A racing drone carries its battery strapped under a flat frame plate. We want a layer between them that stops the pack sliding and cushions it. The pack comes off after every flight; the layer stays on the plate.

Measured from the plate's centre, x forward: the pack is 34 mm wide and runs from x = -38 to x = 54. The strap, 1 mm thick, comes round the pack's sides, turns inward over its top face and goes up through two slots in the plate. The slots' inner edges are at y = ±11.5. The plate has an open window from x = 35 forward.

The pack weighs 95 g. In a 20 g belly landing the rest of the craft, 175 g with its video equipment, presses down on it. Outdoor use, dry, with grit about. We make 100 craft a year.

Foam does both jobs: it grips the pack under the strap's tension and yields in a landing. It is adhesive on the upper face only, so it stays on the plate while the dry lower face lets go of the pack.

The width is 22 mm, which passes between the strap slots with 0.5 mm to spare on each side. The length is 68 mm, centred, so the front end stops 1 mm short of the window and the whole upper face has plate to stick to.

I make it 3 mm thick. The 1 mm strap has to lie between pack and plate beside the pad, and this leaves 2 mm for the foam to compress before the strap is pinched.

A belly landing presses with 0.175 x 196 = 34 N, or 23 kPa over the pad. It is laser-cut from sheet, with 3 mm corners against peeling.

CAD program (CadQuery, mm):

```python
"""Battery pad."""

import cadquery as cq

BATTERY_PAD = (68, 22, 3)  # non-slip and dry toward the pack
CORNER_R = 3

result = (
    cq.Workplane("XY")
    .box(*BATTERY_PAD, centered=(True, True, False))
    .edges("|Z")
    .fillet(CORNER_R)
)
```
